This plate closes the rear of a robot's hull and carries its electronics. Datum: tail face x = 0, centreline y = 0, in mm.

- Hull 270 wide; the front lid starts at x = 498. A seal of soft foam, 3 mm thick and squeezed to 2, lies between plate and frame; a steel ring, 14 across and 2 high, keeps that gap at each M8 screw. Frame threads M8: x = 55, 140, 230, 320, 480, y = ±118.
- Fixed to the frame, and staying when the plate lifts: jack anchor, x 404 to 491, y ±93; bracket ties, x 0 to 30, from y = ±93 outward. The arm's bracket stands against the tail face and rises 27 above the plate. The arm's jacks lean back from the anchor over the plate.
- Above: five boards on M3 standoffs, pattern 90 x 60, centred (120, 0), (120, ±75), (235, ±75). Modules, M4: (235, ±30), (320, ±30), (314, ±52), (314, ±102). Cover, M6: (24, ±72), (364, ±72).
- Two arm rests, tapped M6 underneath: (375, ±107.5), (430, ±107.5); 1.4 kN each, centred on x = 376. They stand on x 358 to 460.
- Below: two controllers with M4 threads, pattern 114 x 82, centred x = 140 and 280.
- Cables rise at x = 56, y -29 to 20.
- Rain. 25 a year.

Nearly everything here is a hole position, so one flat laser-cut plate holds them all without brackets. Aluminium 5052 stands the weather under paint. At 6 mm it takes threads directly: two diameters for the M3 standoffs, one and a half for M4 and one for the cover's M6. No loose nuts can fall among the electronics.

The controllers have their own threads, so they get plain 4.5 mm holes. The arm rests are screwed from below, where only 2 mm is free; those four holes are countersunk. The seal is too soft to back the plate there, so the plate carries each rest's load to the rings at x = 320 and 480. The rear ring takes 1400 x 104 / 160 = 910 N, which bends the plate with 910 x 38 = 34,600 N mm at the rest's rear edge. Counting a strip only 41 mm wide, as beside the anchor's notch, that is 34,600 / (41 x 6² / 6) = 141 MPa; 5052-H32 yields at 160 or more, so it holds.

A wide notch, open to the front, passes the jack anchor, and two corner notches pass the ties, each with 1 mm to spare. Anchor and ties then stay on the frame when the plate lifts off with all its electronics. The jacks lie over it, though, and they hold the arm up: first drive the arm up with them, well clear of the plate, and take its weight in a sling from above; then unpin the jacks from the anchor and tie them up out of the way. Don't hoist the arm while they are pinned: they lock themselves, and the hull would come up with it.

The plate's tail edge is set back 1 mm, to x = 1. Flush with the tail face it would touch the arm's bracket, with no gap at all. The cable slot is 73 x 19, which leaves room for an edge trim.

The model, in CadQuery:

```python
"""Deck. Here the tail face is at x = -460, not 0, and the underside at z = 0."""

import cadquery as cq

CLEAR = {3: 3.4, 4: 4.5, 5: 5.5, 6: 6.6, 8: 9, 10: 11, 12: 13}
PLATE = 6
TAIL_X = -460
HULL_HALF = 135
LEDGE_Y = 118
DECK_FRONT = 36
DECK_SCREWS = [(x, s * LEDGE_Y) for x in (-405, -320, -230, -140, 20) for s in (-1, 1)]
DECK_CABLE_X = -404
DECK_WAY = (27, 19)
BOX_SCREWS = [(x, s * 72) for x in (-436, -96) for s in (-1, 1)]
BOARD_HOLES = [(x, y) for x in (-45, 45) for y in (-30, 30)]
BRIDGES_AT, DECODER_AT = [(x, y) for x in (-340, -225) for y in (-75, 75)], (-340, 0)
CONVERTER_AT, VIDEO_AT, CONTROLLERS_X = (-225, 0), (-140, 0), (-320, -180)
ARM_FUSES_AT, FIRING_AT, MODULE_EARS = (-146, -77), (-146, 77), (30, 25)
MODULE_HOLES = [(x, y + step) for pair, ear in zip(((CONVERTER_AT, VIDEO_AT), (ARM_FUSES_AT, FIRING_AT)), MODULE_EARS) for x, y in pair for step in (-ear, ear)]
CONTROLLER_HOLES = [(x, y) for x in (-57, 57) for y in (-41, 41)]
REST_SCREWS = (-85, -30)
ANCHOR_X, ANCHOR_HALF = (-56, 31), 93
CHORD_Y = 107.5
TIE_FRONT = -430
TIE_IN = 93


def pad(xs, ys, radius):
    return (
        cq.Workplane("XY")
        .center(sum(xs) / 2, sum(ys) / 2)
        .rect(abs(xs[1] - xs[0]), abs(ys[1] - ys[0]))
        .extrude(PLATE)
        .edges("|Z")
        .fillet(radius)
    )


def both(half):
    return (-half, half)


def deck_notches(front):
    """Room for the bracket's ties and the anchor, which sit on the bare frame and stay when the deck comes off."""
    return [pad((ANCHOR_X[0] - 1, front), both(ANCHOR_HALF + 1), 5), *[pad((TAIL_X - 20, TIE_FRONT + 1), (s * (TIE_IN - 1), s * 2 * HULL_HALF), 4) for s in both(1)]]


deck = (
    pad((TAIL_X + 1, DECK_FRONT), both(HULL_HALF), 3)  # 1 clear of the arm's bracket
    .faces(">Z").workplane(origin=(0, 0, 0))
    .pushPoints(DECK_SCREWS).hole(CLEAR[8])
    .pushPoints(BOX_SCREWS).hole(6)
    .pushPoints([(x + dx, y + dy) for x, y in [*BRIDGES_AT, DECODER_AT] for dx, dy in BOARD_HOLES]).hole(3)
    .pushPoints(MODULE_HOLES).hole(4)
    .pushPoints([(middle + x, y) for middle in CONTROLLERS_X for x, y in CONTROLLER_HOLES]).hole(CLEAR[4])
    # Holes for ISO 10642 screws
    .faces("<Z").workplane(origin=(0, 0, 0))
    .pushPoints([(x, y) for x in REST_SCREWS for y in both(CHORD_Y)]).cskHole(CLEAR[6], 2.24 * 6, 90)
    .pushPoints([(DECK_CABLE_X, 0)]).slot2D(2 * DECK_WAY[0] + DECK_WAY[1], DECK_WAY[1], 90).cutThruAll()
)
for notch in deck_notches(DECK_FRONT + 20):
    deck = deck.cut(notch)

result = deck
```
